A hire firm's workshop will often open the back of this 55 mm square servo motor to reach the encoder, and this part closes it. The housing in front ends in a flat face with a 48 mm bore, 4.6 mm deep. It has M3 threads at (±17.5, 22.6) and (±22.6, -17.5) from the axis, y up, and a 2 mm dowel at (23.8, -13.3). The 36 mm encoder stands 10 mm out of that face, and its leads loop within a 42 mm circle near the face. Dust must stay out, the part must survive knocks, and it has to come off a tight seal without a screwdriver being forced into the joint. Plan for 4,000 a year.

A shallow box with a round spigot suits die casting in A380; only the spigot and joint face are turned. The spigot fits the 48 mm bore with 0.04 mm of play and has a groove for a 1.5 mm O-ring.

The cover is 15.9 mm deep with a 2.5 mm end wall, which leaves 3.4 mm behind the encoder. The cast bore is 43.6 mm at its mouth and clears the leads.

To get it off the seal, two opposite corners have an M3 jack thread each, at (23.7, 23.7) and (-23.7, -23.7), where the housing's face beneath is solid. With the four M3 x 25 cover screws out, two of them go into these threads, push on that face and lift the cover evenly. They reach 9.1 mm past the joint, twice the spigot's 4.5 mm. Tapping two of the screw holes M4 would save the extra holes, but an M4 screw's chamfered end is about 3 mm across, no wider than the M3 thread beneath it, and would bruise that thread's first turn. Each jack thread is 6 mm long, twelve turns; from there to the joint the hole is 3.4 mm wide, which spares a deep tap. The corners are hollowed but keep a 3.5 mm floor under the screw heads, and at least 1 mm of wall beside the jack holes. A raised panel 0.8 mm high marks the rear face.

The model, in CadQuery:

```python
"""Rear cover."""

import math
import cadquery as cq

FRAME = 55
CORNER_R = 4.5
COVER_L = 15.9
PANEL_AF, PANEL_R, PANEL_H, PANEL_GAP_AT, PANEL_GAP, PANEL_CORNER_R, STRIP_CORNER_R = 44, 7, 0.8, 10.5, 1.6, 4, 0.8
COVER_EDGE_R, COVER_WALL, SCREW_OUT, SCREW_IN = 1, 2.5, 22.6, 17.5
COVER_SCREWS = [(SCREW_IN, SCREW_OUT), (-SCREW_IN, SCREW_OUT), (-SCREW_OUT, -SCREW_IN), (SCREW_OUT, -SCREW_IN)]
JACK_HOLES, JACK_D, JACK_L = [(23.7, 23.7), (-23.7, -23.7)], 3, 6  # tapped M3: here two cover screws push on the housing's face, to jack the cover off its O-ring
STOCK = 0.6
DRAFT = 0.5
CORE_DRAFT = 1.5
SMALL_SPIGOT = 48
SPIGOT_L = 4.5
SPIGOT_WALL = 2.5
SPIGOT_PLAY = 0.04
SEAL_GROOVE_AT = 1.3
SEAL_GROOVE_W = 2
SEAL_GROOVE_DEPTH = 1.25
CLEAR_D = 3.4
DRILL_POINT = 140
DOWEL_DEPTH = 3.5
SOCKET_D = 2.2
DOWEL_OUT = 23.8
DOWEL_Y = -13.3
COVER_DOWEL = (DOWEL_OUT, DOWEL_Y)
CORNER_POCKET_W = 4.8
POCKET_DRAFT = 2
CAST_R = 0.8


def rounded_outline(corners):
    """A closed outline through (x, y, corner radius)."""
    points = [(x, y) for x, y, _ in corners]
    sketch = cq.Sketch().polygon(points + points[:1])
    for x, y, radius in corners:
        sketch = sketch.reset().vertices(cq.selectors.NearestToPointSelector((x, y, 0))).fillet(radius)
    return sketch.reset()


def corner_pocket(floor):
    """The core that hollows a corner: a slot across the diagonal, so that it takes in the corner's screw on either side."""
    start, middle = -2 * STOCK, (SCREW_OUT + SCREW_IN) / 2
    return (
        cq.Workplane("XY", origin=(middle, middle, start))
        .slot2D(math.sqrt(2) * (SCREW_OUT - SCREW_IN) + CORNER_POCKET_W, CORNER_POCKET_W, -45)
        .extrude(floor - start, taper=POCKET_DRAFT)
        .faces(">Z").edges().fillet(CAST_R)
    )


def point_length(d):
    return d / 2 / math.tan(math.radians(DRILL_POINT / 2))


def dowel_socket(x, y):
    """Takes a dowel's free end with play: the spigot centres, the dowel only clocks."""
    r = SOCKET_D / 2
    return (
        cq.Workplane("XZ", origin=(x, y, 0))
        .polyline([(0, 0), (r + 0.3, 0), (r, 0.3), (r, DOWEL_DEPTH), (0, DOWEL_DEPTH + point_length(SOCKET_D))])
        .close()
        .revolve(360, (0, 0, 0), (0, 1, 0))
    )


def spigot(d):
    """From the shoulder to the chamfered end of a spigot with its O-ring groove."""
    r, floor, groove_end = (d - SPIGOT_PLAY) / 2, d / 2 - SEAL_GROOVE_DEPTH, SEAL_GROOVE_AT + SEAL_GROOVE_W
    steps = [(0, 0), (r, 0), (r, SEAL_GROOVE_AT), (floor, SEAL_GROOVE_AT), (floor, groove_end), (r, groove_end), (r, SPIGOT_L - 0.4), (r - 0.4, SPIGOT_L), (0, SPIGOT_L)]
    return (
        cq.Workplane("XZ")
        .polyline([(radius, -z) for radius, z in steps])
        .close()
        .revolve(360, (0, 0, 0), (0, 1, 0))
    )


# the drafted block: FRAME across at the cast face, which lies STOCK below the machined shoulder
inset = STOCK * math.tan(math.radians(2 * DRAFT))
square = cq.Sketch().rect(FRAME - 2 * inset, FRAME - 2 * inset).vertices().fillet(CORNER_R - inset).reset()
cover = (
    cq.Workplane("XY")
    .placeSketch(square)
    .extrude(COVER_L, taper=2 * DRAFT)
    .faces(">Z").edges().fillet(COVER_EDGE_R)
)

flat, corner = PANEL_AF / 2, PANEL_AF / 2 * math.tan(math.radians(22.5))
below, above = PANEL_GAP_AT - PANEL_GAP / 2, PANEL_GAP_AT + PANEL_GAP / 2
panel = [(corner, -flat, PANEL_R), (flat, -corner, PANEL_R), (flat, below, PANEL_CORNER_R)]  # the octagon's right half, on each side of its groove
strip = [(flat + corner - above, above, STRIP_CORNER_R), (corner, flat, PANEL_R)]
for right in (panel, strip):
    raised = rounded_outline(right + [(-x, y, r) for x, y, r in right[::-1]])
    cover = cover.union(
        cq.Workplane("XY", origin=(0, 0, COVER_L)).placeSketch(raised).extrude(PANEL_H, taper=10)
    )

cover = cover.union(spigot(SMALL_SPIGOT))

core = (
    cq.Workplane("XY", origin=(0, 0, -SPIGOT_L - STOCK))
    .circle((SMALL_SPIGOT - 2 * SPIGOT_WALL + 0.6) / 2)
    .extrude(COVER_L - COVER_WALL + SPIGOT_L + STOCK, taper=CORE_DRAFT)
    .faces(">Z").edges().fillet(CAST_R)
)
cover = cover.cut(core)

pocket = corner_pocket(COVER_L - COVER_WALL - 1)
for angle in (0, 90, 180, 270):
    cover = cover.cut(pocket.rotate((0, 0, 0), (0, 0, 1), angle))

shoulder = cq.Workplane("XY")
cover = (
    cover
    .copyWorkplane(shoulder).pushPoints(COVER_SCREWS).circle(CLEAR_D / 2).cutBlind(COVER_L)
    .copyWorkplane(shoulder).pushPoints(JACK_HOLES).circle(CLEAR_D / 2).cutBlind(COVER_L - JACK_L)  # clearance up to the jack threads
    .copyWorkplane(shoulder).pushPoints(JACK_HOLES).circle(JACK_D / 2).cutBlind(COVER_L)
    .cut(dowel_socket(*COVER_DOWEL))
)

result = cover
```
